- Backs a wire-cloth guard on the rear of a pump and carries the cooling fan, so that all the fan's air leaves the case.
- Datum: centre of the air outlet, seen from the front.
- Rear panel: outlet 93 across, M3 studs at (±27.6, ±44.6) pointing inward.
- Steel wire cloth, 97 square with corners cut to a 109 circle, lies between panel and frame and is joined to the frame.
- Fan: 80 square, 25 deep, 77 bore, 4.3 mm holes at (±35.75, ±35.75); 250 g.
- Cord bush, 13.2 across, at (-39, -48).
- Tie plate above begins 50 over the centre.
- Dry indoor air; 2,000 frames a year.

The outlet is wider than the fan's bore, so air could turn back into the case round the fan. A flat ring closes that gap: its bore is 77 mm, like the fan's, and its outside covers the cloth's rim.

It is laser-cut from 1 mm DC01, which welds to the steel cloth and is painted with it afterwards. The outline is a 97 mm square cut by a 113 mm circle. That leaves about 4 mm of metal outside the fan's holes and keeps 1.5 mm below the tie plate.

Four 3.4 mm holes pass over the panel's studs. Four 3 mm holes take pressed studs for the fan, so it can be fitted from inside with nuts and washers. A 7 mm radius bites one corner and clears the cord bush by at least 0.4 mm.

CAD program (build123d, mm):

```python
"""Mesh frame. Backs the rim of the wire cloth and carries the fan, so that all its air leaves the case."""

from build123d import *

COVER_T = 1
SOCKET_Z = 24
CORD_X = -54
CORD_D = 7
MESH_PITCH = 4.25
MESH_W = 97
FRAME_D = 113
STUD_PITCH = (13 * MESH_PITCH, 21 * MESH_PITCH)
FAN_BORE = 77
FAN_PITCH = 71.5
AXIS_X = -15
AXIS_Z = 57
MODULE = 0.5
PINION_TEETH = 12
WHEEL_TEETH = 48
CENTRES = MODULE * (PINION_TEETH + WHEEL_TEETH) / 2
MOTOR_Z = AXIS_Z + CENTRES
FAN_STUDS = [(i * FAN_PITCH / 2, j * FAN_PITCH / 2) for i in (-1, 1) for j in (-1, 1)]
CUT = Mode.SUBTRACT

with BuildPart() as frame:
    with BuildSketch():
        Rectangle(MESH_W, MESH_W)
        Circle(FRAME_D / 2, mode=Mode.INTERSECT)
        Circle(FAN_BORE / 2, mode=CUT)
        with GridLocations(*STUD_PITCH, 2, 2):
            Circle(1.7, mode=CUT)
        with Locations(*FAN_STUDS):
            Circle(1.5, mode=CUT)
        with Locations((CORD_X - AXIS_X, SOCKET_Z - MOTOR_Z)):
            Circle(CORD_D, mode=CUT)
    extrude(amount=COVER_T)

result = frame.part
```
